The visible neck of a life-size greeting robot hides the mechanism that nods its head. It turns with the head by 60 degrees each way; the head nods over it by 20 degrees each way.

All heights are from the nod axis.

- Below, it stands in a fixed collar with a round bore of 98 mm. The collar's rim dips to 92 mm under the axis.
- Above, the head's opening is 99 mm wide from side to side. It is longer than wide: with the head level, its edge lies 74 mm before the axis and 57 mm under it in front, and 59 mm behind and 12 mm under it at the back. No gap may open in it at either end of the nod.
- A metal cradle inside turns with the neck. Its upper face lies 50 mm under the axis, with M3 threads 29 mm before and behind the turning axis.
- A fork, 50 mm wide and 40 deep, rises through the neck and nods with the head.
- The part carries only itself. It is fitted from above before the head, and must match the robot's white shells. Sixty are needed a year.

Two motions shape it. Turning calls for a round sleeve, and nodding for a ball centred on the nod axis, so that the gap at the head's sides stays the same at every angle. Both have a 48 mm radius: 1 mm clear of the collar and 1.5 mm of the head's sides.

Before and behind the neck, ball and sleeve alone do not keep the opening closed: the gap grows to 41 mm under the raised chin, and to 12 mm at the back when the head bows. So a gaiter of white stretch fabric closes it inside the head, from the ball to the edge of the opening. A cable tie, 3.6 mm wide and 370 mm long, holds its upper hem in a groove round the ball, 5 mm wide and 1 mm deep, 3 mm below the rim. It is tied on before the neck is fitted. From the groove it has to reach 87 mm in front with the chin down, and 40 mm behind with the chin up. Cut 60 mm long in front and 28 mm behind, between its hems, it stretches by less than half.

I ask the head's designer to tape the lower hem inside the edge of the opening, in a band 10 mm wide. Fabric and tape together may be 1 mm thick, because the head's sides leave only 1.5 mm.

The sleeve reaches 108 mm down, 16 mm below the lowest point of the collar's rim, so no edge shows. The ball is cut off 16 mm above the axis. That leaves an opening about 85 mm across, enough for the fork to tilt and for a screwdriver to pass.

Two lugs inside, 16 mm wide and 4 mm thick, rest on the cradle, each with a 3.4 mm hole for an M3 screw driven from above. A 2.4 mm wall is ample for a cover; under the groove 1.4 mm of it remains. Ball, sleeve and inward lugs would need a collapsing core in a mould. At 60 a year I print it in PA12 powder, then fill and paint it.

CAD program (OpenSCAD, mm):

```openscad
// Neck. A sleeve with two lugs that are screwed on the nod cradle, and a ball for the head to nod over.

$fn = 180;

PLATE_T = 2;
PILLAR = 35;
HUB_TOP = 64;
BRIDGE_TOP = 1290;
ARM_WALL = 2.4;
NOD_Z = 1441;
NECK_R = 48;
NECK_FROM = -108;
NECK_TOP = 16;
NECK_LUG = [16, 4];
NECK_SCREWS = [[0, 29], [0, -29]];
GAITER_GROOVE_ZS = [8, 13];  // a cable tie holds the gaiter's hem in it
GAITER_GROOVE_DEPTH = 1;
NOD_CRADLE_DROP = NOD_Z - (BRIDGE_TOP + PILLAR + HUB_TOP);
CLEAR_3 = 3.4;
eps = 1;

width = NECK_LUG[0];
height = NECK_LUG[1];
seat = PLATE_T - NOD_CRADLE_DROP;

// A round body about Z that ends in a half ball at z = 0.
module domed(r, from) {
    rotate_extrude()
        polygon(concat(
            [[0, from], [r, from]],
            [for (i = [0 : $fn / 4]) let (a = i * 360 / $fn) r * [cos(a), sin(a)]]
        ));
}

module lugs() {
    for (p = NECK_SCREWS) {
        inner = p[1] - sign(p[1]) * 5;
        outer = 2 * p[1];
        translate([-width / 2, min(inner, outer), seat])
            cube([width, abs(outer - inner), height]);
    }
}

module holes(d, places) {
    for (p = places)
        translate([p[0], p[1], seat - eps])
            cylinder(d = d, h = height + 2 * eps);
}

module gaiter_groove() {
    difference() {
        translate([0, 0, GAITER_GROOVE_ZS[0]])
            cylinder(r = NECK_R + eps, h = GAITER_GROOVE_ZS[1] - GAITER_GROOVE_ZS[0]);
        domed(NECK_R - GAITER_GROOVE_DEPTH, NECK_FROM);
    }
}

difference() {
    domed(NECK_R, NECK_FROM);
    difference() {
        domed(NECK_R - ARM_WALL, NECK_FROM - eps);
        lugs();
    }
    translate([0, 0, NECK_TOP])
        cylinder(r = NECK_R + eps, h = NECK_R);
    holes(CLEAR_3, NECK_SCREWS);
    gaiter_groove();
}
```
